Half of a hydraulic cylinder's barrel; one design must serve both ends. Positions count from its joint with the centre ring.

- Centre ring: 63.5 mm outside, with a 50.75 mm spigot reaching 8 mm into the tube. Permanent, oil-tight joint.
- Piston seal: for a 50.8 mm bore, 52.2 mm when free; runs from 26 to 103 mm.
- Port boss: 27 mm across, welded on at 115 mm, with a 12.5 mm hole.
- Gland: 50.72 mm, entering from the far end; its O-ring rests at 123 to 127 mm.
- Lock ring: 3 mm round wire on a 50.8 mm centreline at 134 mm, holding the gland against 42 kN. One end lies 65 degrees from the port, on the left or the right, and must be lifted from outside.
- A retaining ring, 54.5 mm outside, bears on the tube's end at 146 mm.
- Oil to 289 bar, proof 310 bar.
- 4,000 a year.

Stock S355 cylinder tube, 63.5 × 50.8 mm, welds well and needs only turning, drilling and honing. The boss goes on first, so the later cuts remove its distortion, and both ends stay open for the hone.

Seals set the inside shape. The mouth and a band at the port open to 52.8 mm, clear of the free piston seal, with 20 degree ramps. The 7 mm oil hole ends in that band, where no seal meets its edge. The wall there is 5.35 mm, and mean hoop stress at proof is 153 MPa.

The lock groove has a round outer flank to match the wire and a ramp on the inner side. Thrust on the flank is about 200 MPa after the holes' loss. Of two 5.5 mm holes, 80 degrees each side of the port, one reaches the ring 15 degrees from its end, whichever way the tube faces. The joint end is bevelled at 30 degrees to a 0.5 mm root face, with a 0.5 mm chamfer inside it to lead the spigot in.

CAD program (FreeCAD, mm):

```python
"""Barrel tube. Stands on its weld end; the port looks along +x. Seals enter the bore by ramps: at the mouth, the lock groove and the port's band."""

import FreeCAD as App
import Part
from FreeCAD import Vector
from math import cos, radians, sin, tan

BARREL_D, BARREL_END, PORT_PITCH = 63.5, 156, 125
BORE = 50.8
SEAM = 10  # from the whole cylinder's middle to this tube's joint; BARREL_END and PORT_PITCH count from that middle
BEVEL_ANGLE, ROOT_FACE = 30, 1  # weld preparation
LEAD_D, LEAD_ANGLE = 52.8, 20  # seal lead-ins; this diameter clears the free piston seal
OIL_HOLE_D, BAND_W = 7, 8  # the oil hole opens into a relieved band, so no seal meets its edge
KNOCK_D, KNOCK_ANGLE, LOCK_DEPTH = 5.5, 80, 12  # knock-out holes over the lock ring, each side of the port
LOCK_WIRE = 3
LOCK_FLAT = 1  # floor of the lock groove, between its round outer flank and its ramp
EDGE = 0.5
BARREL_R = BARREL_D / 2
TUBE_L = BARREL_END - SEAM
ROOT_R = BORE / 2 + ROOT_FACE
BEVEL_L = (BARREL_R - ROOT_R) * tan(radians(BEVEL_ANGLE))
LEAD_RUN = 0.5 / tan(radians(LEAD_ANGLE))  # length of a lead-in for each mm of diameter
LEAD_L = (LEAD_D - BORE) * LEAD_RUN
LOCK_AT = BARREL_END - LOCK_DEPTH
SIDES = (-1, 1)
ORIGIN, AXIS = Vector(0, 0, 0), Vector(0, 0, 1)

bore, lead, floor = BORE / 2, LEAD_D / 2, (BORE + LOCK_WIRE) / 2
port, lock, band = PORT_PITCH - SEAM, LOCK_AT - SEAM, BAND_W / 2
wire_r = LOCK_WIRE / 2

outside = Part.makePolygon([
    Vector(bore + EDGE, 0, 0),
    Vector(ROOT_R, 0, 0),
    Vector(BARREL_R, 0, BEVEL_L),
    Vector(BARREL_R, 0, TUBE_L - EDGE),
    Vector(BARREL_R - EDGE, 0, TUBE_L),
    Vector(lead, 0, TUBE_L),
    Vector(bore, 0, TUBE_L - LEAD_L),
    Vector(bore, 0, lock + wire_r),
])
# lock groove
flank = Part.Arc(
    Vector(bore, 0, lock + wire_r),
    Vector(bore + wire_r * cos(radians(45)), 0, lock + wire_r * sin(radians(45))),
    Vector(floor, 0, lock),
).toShape()
inside = Part.makePolygon([
    Vector(floor, 0, lock),
    Vector(floor, 0, lock - LOCK_FLAT),
    Vector(bore, 0, lock - LOCK_FLAT - LOCK_WIRE * LEAD_RUN),
    # port band
    Vector(bore, 0, port + band + LEAD_L),
    Vector(lead, 0, port + band),
    Vector(lead, 0, port - band),
    Vector(bore, 0, port - band - LEAD_L),
    Vector(bore, 0, EDGE),
    Vector(bore + EDGE, 0, 0),
])
profile = Part.Face(Part.Wire(outside.Edges + [flank] + inside.Edges))
# the revolve starts at a knock-out hole, so its start line does not split the lock groove
tube = profile.revolve(ORIGIN, AXIS, 360).rotated(ORIGIN, AXIS, KNOCK_ANGLE)

oil_hole = Part.makeCylinder(OIL_HOLE_D / 2, BARREL_D, Vector(0, 0, port), Vector(1, 0, 0))
tube = tube.cut(oil_hole)

knock_hole = Part.makeCylinder(KNOCK_D / 2, BARREL_D, Vector(0, 0, lock), Vector(1, 0, 0))
for side in SIDES:
    tube = tube.cut(knock_hole.rotated(ORIGIN, AXIS, side * KNOCK_ANGLE))

result = tube
Part.show(result)
```
